Two legs hold up the head of a portable catapult; each folds back along the rail for carrying.

Datum: the leg's pivot.
- The pivot is 647 mm above the ground, and the open leg leans 24° from the vertical.
- Pivot screw: 8 mm shoulder, square to the leg.
- Locking screw: M6, parallel to the pivot and 70 mm above it, through the leg.
- Bracket: a socket 27.2 mm wide with a 1.7 mm rubber washer on one side. Its roof is 85 mm above the pivot, with 5.5 mm corner radii, and the leg must swing 90° under it.
- One leg should bear the whole 14 kg set if the other finds a hole.
- Feet stand in grass, mud or gravel and must not skate.
- 600 a year, and light enough to carry all day.

Height and lean put the ground 647 / cos 24° = 708 mm down the leg. I take 25 mm square aluminium tube with a 1.5 mm wall. The 14 kg on one leaning leg press sideways with about 56 N, or 40 N·m at the pivot. That bends the tube across its diagonal; with the pivot's holes taken out, it is about 63 MPa at a corner, where 6061 yields at 240. Buckling starts above 4 kN.

Square tube gives flat sides for the washer and the socket. The tube runs 80 mm above the pivot, so the lock has a long lever; its corner then swings on an 81 mm radius and clears the roof by 4 mm, and the roof's rounded corners by 0.3 mm.

The foot is sawn at 30°, which leaves one sharp edge to bite into the ground. No separate foot can get lost.

Two cross holes, 8.1 and 6.3 mm, pass through both walls on the centreline. The same leg, turned half round, fits the other side.

The part in OpenSCAD (millimetres):

```openscad
// Leg.

$fn = 96;
eps = 0.01;

SLOPE = 17;
LEG_SIDE = 25;
LEG_WALL = 1.5;
LEG_SPLAY = 17;
LEG_MITRE = 30;
LEG_PIVOT = [82, 2252, -12];
LEG_ABOVE = 80;
LEG_LOCK = 70;

h = LEG_SIDE / 2;

// distance down the leg from its pivot to the tip of the mitred foot
LEG_POINT = ((LEG_PIVOT.y - h) * sin(SLOPE)
             + (LEG_PIVOT.z + h * sin(LEG_SPLAY)) * cos(SLOPE))
            / (cos(SLOPE) * cos(LEG_SPLAY));
LEG_BELOW = LEG_POINT - h * tan(LEG_MITRE);

// hole along x through both walls, at height z
module drill(z, d) {
    translate([0, 0, z])
        rotate([0, 90, 0])
            cylinder(d = d, h = LEG_SIDE + 2 * eps, center = true);
}

module leg() {
    inside = LEG_SIDE - 2 * LEG_WALL;
    difference() {
        rotate([90, 0, 0])
            linear_extrude(LEG_SIDE, center = true)
                polygon([
                    [-h, LEG_ABOVE],
                    [-h, LEG_POINT - 2 * LEG_BELOW],
                    [h, -LEG_POINT],
                    [h, LEG_ABOVE]
                ]);
        translate([-inside / 2, -inside / 2, -LEG_POINT - eps])
            cube([inside, inside, LEG_POINT + LEG_ABOVE + 2 * eps]);
        drill(0, 8.1);
        drill(LEG_LOCK, 6.3);  // the lock screw passes through both walls
    }
}

leg();
```
